- One of two upright cheeks that carry a small tilting camera in a drone's nose. 1,000 a year; the shop routs sheet and moulds plastics.
- Datum: the camera's pivot, x toward the tail, in mm.
- It stands between a floor 13 mm below and a roof 15 mm above, which screws pull down onto 28 mm standoffs. It must not rattle.
- Floor (2.5 mm thick) and roof (2 mm) each have slots 2.1 mm wide: one 5.5 mm long with square ends at x = -5, and a longer one with round ends at x = 14.5.
- The roof must lift off by hand while the cheek stays in the floor.
- A soft grommet turns in it: neck 13.2 mm, groove 1.9 mm wide, with a 6 mm round lug centred 6.5 mm from the pivot. Travel 45 degrees, stopped at both ends: the lug points straight to the tail with the camera fully tilted up, and 45 degrees above that with the camera level.

The grommet's groove and the slots both call for 2 mm sheet, so this is routed phenolic laminate.

Each edge has two tabs, 1.8 mm high, which end below the outer face of floor and roof. The lower front tab is 5.54 mm long in its 5.5 mm slot and grips; the upper one is 5.4 mm and lifts out freely. The rear tabs only guide. Between the tabs the shoulders stand 0.04 mm proud at each edge, making 28.08 mm against 28 mm standoffs, so the roof's screws clamp the cheek and it can't rattle.

Reliefs beside the tabs let a round cutter pass, so the shoulders seat flat.

The seat is 13 mm, 0.2 mm under the grommet's neck. A curved notch runs from it, 6 mm wide and 45 degrees between end centres, and its two ends stop the lug.

The part in CadQuery (millimetres):

```python
"""Camera side plate."""

import math

import cadquery as cq

ARM_T = 5.5
BOTTOM_T = 2.5
SIDE_T = 2
BAY_H = 20  # clear height of the electronics bay
NOSE_H = BAY_H + BOTTOM_T + ARM_T  # clear height of the camera bay
CAMERA_TILT = 45
CAMERA_H = 13  # pivot over the floor: at full tilt the lens rises into a notch in the roof
INSERT_SEAT = 13
LUG_D = 6  # on the insert's neck; it runs in a notch of the seat, whose ends stop the tilt
FRONT_TAB, REAR_TAB, TAB_L, TAB_H, TAB_RELIEF = -5, 14.5, 5.5, 1.8, 2  # behind the pivot
TAB_PRESS = 0.04
TAB_PLAY = 0.1
SIDE_PINCH = 0.04  # each shoulder stands proud of the standoffs' ends, so that the plates' screws clamp the side plates
SIDE_FRONT, SIDE_WAIST = [(-8.7, 4, 10), (-8.7, -4, 10)], (13, 1, 10)  # from the pivot


def outline(corners):
    """A closed wire through (x, y, radius) corners."""
    points = [cq.Vector(x, y) for x, y, _ in corners]
    wire = cq.Workplane("XY")
    for i, (_, _, radius) in enumerate(corners):
        corner = points[i]
        back = (points[i - 1] - corner).normalized()
        ahead = (points[(i + 1) % len(points)] - corner).normalized()
        half = back.getAngle(ahead) / 2
        setback = radius / math.tan(half)
        start, end = corner + back * setback, corner + ahead * setback
        middle = corner + (back + ahead).normalized() * (radius / math.sin(half) - radius)
        wire = wire.lineTo(start.x, start.y) if i else wire.moveTo(start.x, start.y)
        wire = wire.threePointArc((middle.x, middle.y), (end.x, end.y))
    return wire.close()


def tabbed_edge(level, way, front_tab_l):
    """A side plate's upper (1) or lower (-1) edge, rear to front: a shoulder between two tabs, with reliefs for the cutter."""
    shoulder, tip, root = level + way * SIDE_PINCH, level + way * TAB_H, level - way * TAB_RELIEF

    def tab(outer, inner, relief):
        return [(outer, root, 3), (outer, tip, 0.5), (inner, tip, 0.5), (inner, root, 0.95), (inner + relief, root, 0.95), (inner + relief, shoulder, 0.3)]

    return tab(REAR_TAB + TAB_L / 2, REAR_TAB - TAB_L / 2, -TAB_RELIEF) + tab(FRONT_TAB - front_tab_l / 2, FRONT_TAB + front_tab_l / 2, TAB_RELIEF)[::-1]


plate = outline(
    [SIDE_WAIST]
    + tabbed_edge(NOSE_H - CAMERA_H, 1, TAB_L - TAB_PLAY)
    + SIDE_FRONT
    + tabbed_edge(-CAMERA_H, -1, TAB_L + TAB_PRESS)[::-1]
).extrude(SIDE_T)

seat = cq.Workplane("XY").circle(INSERT_SEAT / 2).extrude(SIDE_T)

inner, outer = (INSERT_SEAT - LUG_D) / 2, (INSERT_SEAT + LUG_D) / 2
c, s = math.cos(math.radians(CAMERA_TILT)), math.sin(math.radians(CAMERA_TILT))
notch = (
    cq.Workplane("XY")
    .moveTo(inner, 0)
    .threePointArc((INSERT_SEAT / 2, -LUG_D / 2), (outer, 0))
    .tangentArcPoint((outer * c, outer * s), relative=False)
    .tangentArcPoint((inner * c, inner * s), relative=False)
    .tangentArcPoint((inner, 0), relative=False)
    .close()
    .extrude(SIDE_T)
)

result = plate.cut(seat.union(notch))
```
